This part joins the output of a robot joint to the next link and must pass on 420 N m without slipping; 200 a year. From the face that the output bearing's inner ring rests on, with the gear in front, that ring has an 84 mm bore and eight 5.5 mm holes on a 94 mm circle; the gear's steel cup starts 7 mm in front, with a 34 mm bore and six 9 mm holes on a 56 mm circle through its 9 mm floor. Behind, the link has a recess of 132 mm, 10 mm deep, with eight M6 threads and, midway between two of them, a 6 mm dowel hole on a 116 mm circle. A 19 mm cable tube starts in the middle and runs forward through the gear.

Three neighbours must share one axis, so the flange is a stepped disc, turned in two chuckings. Its steps are 131.94 mm for the link's recess, 83.96 for the bearing and 33.96 for the gear's cup. Aluminium keeps the arm light.

The cup's screws are the tight spot. On a 28 mm radius, 420 N m puts 2.5 kN on each of six screws. At a friction of 0.15 each must clamp with 16.7 kN, which calls for high-grade M8. The metal there is 17 mm thick and threaded right through, so a 25 mm screw holds over 16 mm, twice its diameter, as aluminium needs.

The outer disc is 10 mm thick and fills the recess. It has eight M5 threads for the bearing, eight 6.6 mm holes for the link's screws and a reamed hole for the dowel. The tube is bonded into a 19.05 mm bore and stops on a lip.

The part in FreeCAD (millimetres):

```python
"""Large output flange. The bearing's inner ring rests on it at z = -1, and the gear lies toward +z."""

import math
import FreeCAD as App
import Part
from FreeCAD import Vector

GAP = 1

bore = 134  # outside of output bearing and circular spline
pilot = 34
cup_d = 82
cup_z = 6
cup_boss = 9
tube = (19, 16)  # outside, bore
port_t = 10
cup_screws = (8, 6, 56, 25)  # thread, count, circle, length
ring_screws = (5, 8, 94, 30)
port_screws = (6, 8, 116, 20)
port_dowel = (6, 16)  # diameter, length
port_d = bore - 2
ring_bore = cup_d + 2

CENTRE = 0.04
BOND = 0.05
SLIP = 0.06
CLEARANCE = {2.5: 2.9, 3: 3.4, 4: 4.5, 5: 5.5, 6: 6.6, 8: 9, 10: 11, 12: 13.5}


def circle(count, d, z=0, start=None):
    """Places on a pitch circle, half a step off +x unless start is given."""
    start = 180 / count if start is None else start
    angles = [math.radians(start + 360 * k / count) for k in range(count)]
    return [Vector(d / 2 * math.cos(a), d / 2 * math.sin(a), z) for a in angles]


def half_section(points):
    """The face to revolve about z, from (diameter, z) or (diameter, z, chamfer)."""
    places = [Vector(p[0] / 2, 0, p[1]) for p in points]
    corners = []
    for i, p in enumerate(places):
        if len(points[i]) > 2:
            for q in (places[i - 1], places[(i + 1) % len(places)]):
                corners.append(p + (q - p).normalize() * points[i][2])
        else:
            corners.append(p)
    return Part.Face(Part.makePolygon(corners + corners[:1]))


def holes(places, d, depth):
    """Drilled holes down each place's -z."""
    return [Part.makeCylinder(d / 2, depth, p, Vector(0, 0, -1)) for p in places]


def flange_profile():
    """One step centres the bearing's inner ring, the next the flexspline."""
    back, seat, pilot_d = -GAP - port_t, ring_bore - CENTRE, pilot - CENTRE
    socket, mouth, pilot_end = tube[0] + BOND, tube[0] - 1 + BOND, cup_z + cup_boss - 1
    return [(mouth, back, 0.5), (port_d - SLIP, back, 0.6), (port_d - SLIP, -GAP, 0.3), (seat, -GAP), (seat, cup_z, 0.4), (pilot_d, cup_z),
            (pilot_d, pilot_end, 0.5), (socket, pilot_end, 0.4), (socket, back + 3), (mouth, back + 3)]


flange = Part.makeSolid(half_section(flange_profile()).revolve(Vector(0, 0, 0), Vector(0, 0, 1), 360))

m, count, d, _ = port_screws
tools = holes(circle(count, d, -GAP), CLEARANCE[m], port_t)
# Clocks an output flange in the link that it is screwed to.
tools += holes([circle(count, d, -GAP, start=0)[2]], port_dowel[0], port_t)
m, count, d, _ = ring_screws
tools += holes(circle(count, d, -GAP, start=0), m, port_t)
m, count, d, _ = cup_screws
tools += holes(circle(count, d, cup_z, start=0), m, cup_z + GAP + port_t)

result = flange.cut(tools)
Part.show(result)
```
